- Guides one leg of a height-adjustable handrail at the top of its steel sleeve, and carries the clamp that locks the leg.
- Datum: the sleeve's top face and axis.
- Sleeve: 45 mm outside, with a seat 42.5 mm in bore and 31 mm deep. A 3 mm pin, 10 mm long and flush with the outside, enters its wall 15 mm below the datum, a quarter turn from the side where the clamp's screws lie.
- The leg is a polished 22 mm tube that slides by hand, without lubrication.
- The clamp is 45 mm across at the leg and stands on this part. Its two M4 screws lie 7 mm either side of the middle and 14.5 mm off it, and reach 9 mm below the clamp.
- Side force from the leg: up to 650 N. The clamp passes on 200 N, up or down.
- 120 a year; wiped with disinfectant.

A dry sliding fit on polished tube suggests acetal, which slides without grease and is easily turned to a close size. The 22.4 mm bore closes by about 0.08 mm when the body is pressed into the seat. That leaves about 0.16 mm a side, so the leg still slides freely, and 1 mm chamfers keep its edges from scraping the leg. Over 22 × 35 mm, 650 N is under 1 MPa on average.

The body is 42.59 mm, pressed 0.09 mm tight into the seat, and 30 mm long, so it stops short of the seat's end. A 5 mm flange, as wide as the sleeve, passes the clamp's downward load to the steel. Upward pull goes through the 3 mm cross pin, 15 mm below the flange.

The clamp's screws need thread in the plastic itself. Two M4 holes, tapped 12 mm deep, lie near the middle of the 10 mm wall, with about 3 mm left on either side. They end above the cross pin's hole.

The part in CadQuery (millimetres):

```python
"""Clamp liner."""

import math
import cadquery as cq


def tan(degrees):
    return math.tan(math.radians(degrees))


SIDES = (-1, 1)
PITCH = {4: 0.7, 6: 1, 8: 1.25, 10: 1.5}  # ISO metric coarse
SPRING_PIN = 3  # ISO 8752
GUIDE_OD = 45
HANDRAIL_D = 22
LINER_L = 30
LINER_FLANGE = 5
LINER_SEAT = 42.5
CLAMP_HOLE = (7, -14.5)


def tapped(at, d, depth):
    """A blind thread, drilled two pitches deeper."""
    core = (d - PITCH[d]) / 2
    end = depth + 2 * PITCH[d]
    return (
        cq.Workplane("XZ")
        .polyline([
            (0, 0),
            (d / 2, 0),
            (d / 2, -depth),
            (core, -depth),
            (core, -end),
            (0, -end - core / tan(59)),
        ])
        .close()
        .revolve(360, (0, 0), (0, 1))
        .translate(at)
    )


def make_rail_liner():
    seat, bore = LINER_SEAT + 0.09, HANDRAIL_D + 0.4
    liner = (
        cq.Workplane("XY")
        .circle(GUIDE_OD / 2)
        .extrude(LINER_FLANGE)
        .faces("<Z")
        .workplane()
        .circle(seat / 2)
        .extrude(LINER_L)
        .faces("<Z")
        .workplane()
        .hole(bore)
    )
    liner = liner.faces("<Z").edges().chamfer(1)
    liner = liner.faces(">Z").edges(cq.selectors.RadiusNthSelector(0)).chamfer(1)
    pin = (
        cq.Workplane("YZ", origin=(0, 0, -LINER_L / 2))
        .circle(SPRING_PIN / 2)
        .extrude(GUIDE_OD / 2, both=True)
    )
    return liner.cut(pin)


def clamp_holes():
    return [(side * CLAMP_HOLE[0], CLAMP_HOLE[1]) for side in SIDES]


liner = make_rail_liner()
for x, y in clamp_holes():
    liner = liner.cut(tapped((x, y, LINER_FLANGE), 4, 12))

result = liner
```
